- Holds the drive leads of a small positioning stage where they leave its round titanium base, so that a tug on the outside cable does not reach the moving struts.
- Leads: two twisted pairs in soft PTFE insulation, each Ø1.1 mm. They run radially, 2 mm either side of the clamp's middle.
- Base: a flat floor 5.3 mm thick with two M1.6 through threads, 15 mm apart. The midpoint between them is 26.1 mm from the base's axis.
- Screws in the kit: M1.6 × 5, head Ø3 × 1.6 mm. They must not reach the underside, which lies on a cold plate.
- Room: 21 mm along the line of the threads; radially from 20 to 28.5 mm from the axis. Toe clamps may stand beyond that.
- 4 K to 300 K, air to 1e-9 mbar, bake at 80 °C, non-magnetic.
- 180 a year.

The clamp has to grip soft insulation without crushing it, however hard the screws are tightened. So it is a small bridge, 20 × 4.8 × 3 mm. Its two ends sit solidly on the base, and a channel between them is 0.9 mm high. The Ø1.1 pairs are squeezed by 1.1 − 0.9 = 0.2 mm and no more. The channel is 10.6 mm wide, so both pairs lie side by side, clear of the screws.

The screw heads sink 1.7 mm into counterbores. That leaves 1.3 mm under each head, and a 5 mm screw reaches 3.7 mm into the base, 1.6 mm short of its underside. Without the counterbores it would reach only 2 mm.

Titanium grade 5 is non-magnetic and shrinks with the titanium base. At 180 a year the clamps are milled from flat bar. Tumbling takes off the burrs that would cut the PTFE.

The part in FreeCAD (millimetres):

```python
"""Lead clamp."""

import FreeCAD as App
import Part
from FreeCAD import Vector

CLAMP_L = 20
CLAMP_W = 4.8
CLAMP_T = 3
CLAMP_CORNER = 1
CLAMP_PITCH = 15
CLAMP_GAP_W, CLAMP_GAP, CLAMP_BORE, CLAMP_SINK = 10.6, 0.9, 3.2, 1.7  # squeezes the 1.1 twisted pairs
M16_CLEAR = 1.8

clamp = Part.makeBox(CLAMP_L, CLAMP_W, CLAMP_T, Vector(-CLAMP_L / 2, -CLAMP_W / 2, 0))
upright = [e for e in clamp.Edges if e.BoundBox.ZLength > CLAMP_T / 2]
clamp = clamp.makeChamfer(CLAMP_CORNER, upright)

cuts = [Part.makeBox(CLAMP_GAP_W, CLAMP_W, CLAMP_GAP, Vector(-CLAMP_GAP_W / 2, -CLAMP_W / 2, 0))]
for x in (-CLAMP_PITCH / 2, CLAMP_PITCH / 2):
    cuts.append(Part.makeCylinder(M16_CLEAR / 2, CLAMP_T, Vector(x, 0, 0)))
    cuts.append(Part.makeCylinder(CLAMP_BORE / 2, CLAMP_SINK, Vector(x, 0, CLAMP_T - CLAMP_SINK)))

for tool in cuts:
    clamp = clamp.cut(tool)

result = clamp.removeSplitter()
Part.show(result)
```
